This ring closes the fixed end of a bellows in a vacuum pin lifter and seals it to the chamber. Distances run from the chamber's sealing face.

- Flange: bore 14.0 mm, opened to 15.4 mm down to a shoulder at 3.15 mm. The ring goes in from the chamber side.
- O-ring 11 x 1.5 mm: lies in the 15.4 mm opening. This part supplies the floor and inner wall of its groove. Air presses the O-ring inward.
- The flange, not this ring, must bear on the chamber.
- Bellows: 13 mm outside, 6 mm inside, 0.05 mm foil of AM350 stainless, welded on at 13 mm.
- Guide bush: 7.95 mm body ending at 12.5 mm, with an M9 x 0.75 thread from 0.5 to 4.5 mm.
- Shaft: 4.94 mm, slides through bush, ring and bellows. The chamber pumps the bellows out along it.
- Locking screw: 2 mm dog, 0.9 mm long, from below at 9 mm.
- Leak at most 1e-9 std cm³/s helium; etch gas inside.
- 1,500 a year.

Etch gas and a weld to thin foil point to 316 stainless. The ring is round but for one small hole, so I turn it, with sealing faces, body and bush seat in one chucking.

A 15.2 mm head, 2 mm thick, sits on the flange's shoulder. Its front face is then 1.15 mm deep and squeezes the 1.5 mm cord by 23%. The inner wall is 11.2 mm across, so the O-ring stretches 2% and stays on when the unit is off the chamber. That land ends 0.05 mm below the sealing face, which leaves the flange to seat.

At the other end a 1 mm relief, cut to 11 mm, leaves a lip only 0.5 mm thick. Without it the heavy body would draw the heat out of the weld before lip and foil melt together. The same lip, with its 6 mm hole, stops the bush. The dog gets a blind hole, 2.2 mm across and 1.1 deep, that leaves the vacuum wall whole.

The model, in OpenSCAD:

```openscad
// End ring.

$fn = 96;

EDGE = 0.3;
LEAD_IN = 0.4;
BOSS_T = 6;
STEP_T = 3;
GROOVE_D = 11.2;
GROOVE_DEEP = 1.15;
// the ring goes in from the chamber side, up to its head
END_RING_D = 14;
HEAD_D = 15.2;
HEAD_T = 2;
LOCK_AT = BOSS_T + STEP_T;  // the locking screw's dog, from below
SNUG = 0.03;
DOG_HOLE_D = 2.2;
DOG_HOLE_DEEP = 1.1;
BELLOWS_D = 13;
BELLOWS_BORE = 6;
WELD_LIP = 0.5;
RELIEF_W = 1;
RELIEF_D = 11;
// from the sealing face; the land stays under it, so that the flange seats
END_RING_L = 13;
LAND_SINK = 0.05;
BUSH_D = 8;
BUSH_THREAD_D = 9;
BUSH_PITCH = 0.75;
BUSH_TAP_DEEP = 7;

body = END_RING_D - SNUG;
lip_at = END_RING_L - WELD_LIP;
core = BUSH_THREAD_D - BUSH_PITCH;
thread_end = BUSH_TAP_DEEP - 1.5 * BUSH_PITCH;
eps = 0.01;

module ring_profile() {
    polygon([
        // land
        [BUSH_THREAD_D / 2 + EDGE / 2, LAND_SINK],
        [GROOVE_D / 2 - EDGE / 2, LAND_SINK],
        [GROOVE_D / 2, LAND_SINK + EDGE / 2],
        [GROOVE_D / 2, GROOVE_DEEP],
        // head
        [HEAD_D / 2, GROOVE_DEEP],
        [HEAD_D / 2, GROOVE_DEEP + HEAD_T],
        // body
        [body / 2, GROOVE_DEEP + HEAD_T],
        [body / 2, lip_at - RELIEF_W - LEAD_IN],
        [body / 2 - LEAD_IN, lip_at - RELIEF_W],
        // relief and weld lip
        [RELIEF_D / 2, lip_at - RELIEF_W],
        [RELIEF_D / 2, lip_at],
        [BELLOWS_D / 2, lip_at],
        [BELLOWS_D / 2, END_RING_L],
        [BELLOWS_BORE / 2, END_RING_L],
        [BELLOWS_BORE / 2, lip_at],
        // bush seat
        [BUSH_D / 2, lip_at],
        [BUSH_D / 2, BUSH_TAP_DEEP + LEAD_IN],  // leads the bush into its seat
        [core / 2, BUSH_TAP_DEEP],
        // bush thread
        [core / 2, thread_end],
        [BUSH_THREAD_D / 2, thread_end],
        [BUSH_THREAD_D / 2, LAND_SINK + EDGE / 2]
    ]);
}

difference() {
    rotate_extrude() ring_profile();

    // dog hole
    translate([0, -body / 2 - eps, LOCK_AT])
        rotate([-90, 0, 0])
            cylinder(d = DOG_HOLE_D, h = DOG_HOLE_DEEP + eps);
}
```
